This upright is the backbone of a crane-hung vacuum lifter, and it must also hold at least 4.5 litres of vacuum at -0.72 bar. Heights count from the axis of a horizontal hub, 100 mm in diameter, which runs front to back and closes its foot. A flange closes the top at 678 mm. Two vacuum sockets with 18.8 mm spigots enter the operator's side at 376 and 412 mm. Fittings on the cylinders at either side leave 114 mm of width. The hook pulls 142 mm off its axis with 3.8 kN. Thirty a year, for indoor halls.

Volume sets the section here. An 80 mm square tube with a 5 mm wall would hold only about 3 litres; 100 x 100 x 5 mm holds about 5.1 and fits between the cylinder fittings with 7 mm on each side.

Strength then comes free. The hook's 540 N m gives some 10 MPa in bending, and the vacuum bends the flat walls with about 12 MPa. S355 hollow section, sawn to length, needs no lengthwise weld in the shop, which matters for a vessel that must stay tight.

The foot is milled to a 50 mm radius, so the front and back walls saddle the hub. The side walls run down to 22.5 mm above the axis, close beside the hub's flanks, so one weld can go all round. Two 19 mm holes take the spigots with 0.1 mm of play a side, which locates the sockets for welding.

The model, in CadQuery:

```python
"""Mast tube."""

import cadquery as cq

MAST, MAST_TOP, MAST_FOOT = 100, 678, 22.5
MAST_WALL = 5
TANK_PORTS = (376, 412)
SOCKET_HOLE = 19
HUB_D = 100


def box_section(width, height, wall, length, plane="XY", offset=0):
    """EN 10219 hollow section: the outer corner radius is twice the wall."""
    base = cq.Workplane(plane).workplane(offset=offset)
    outer = base.rect(width, height).extrude(length).edges("|Z").fillet(2 * wall)
    inner = (
        cq.Workplane(plane)
        .workplane(offset=offset)
        .rect(width - 2 * wall, height - 2 * wall)
        .extrude(length)
        .edges("|Z")
        .fillet(wall)
    )
    return outer.cut(inner)


hub = cq.Workplane("XZ").circle(HUB_D / 2).extrude(MAST, both=True)
ports = (
    cq.Workplane("XZ")
    .pushPoints([(0, z) for z in TANK_PORTS])
    .circle(SOCKET_HOLE / 2)
    .extrude(MAST)
)

result = (
    box_section(MAST, MAST, MAST_WALL, MAST_TOP - MAST_FOOT, offset=MAST_FOOT)
    .cut(hub)
    .cut(ports)
)
```
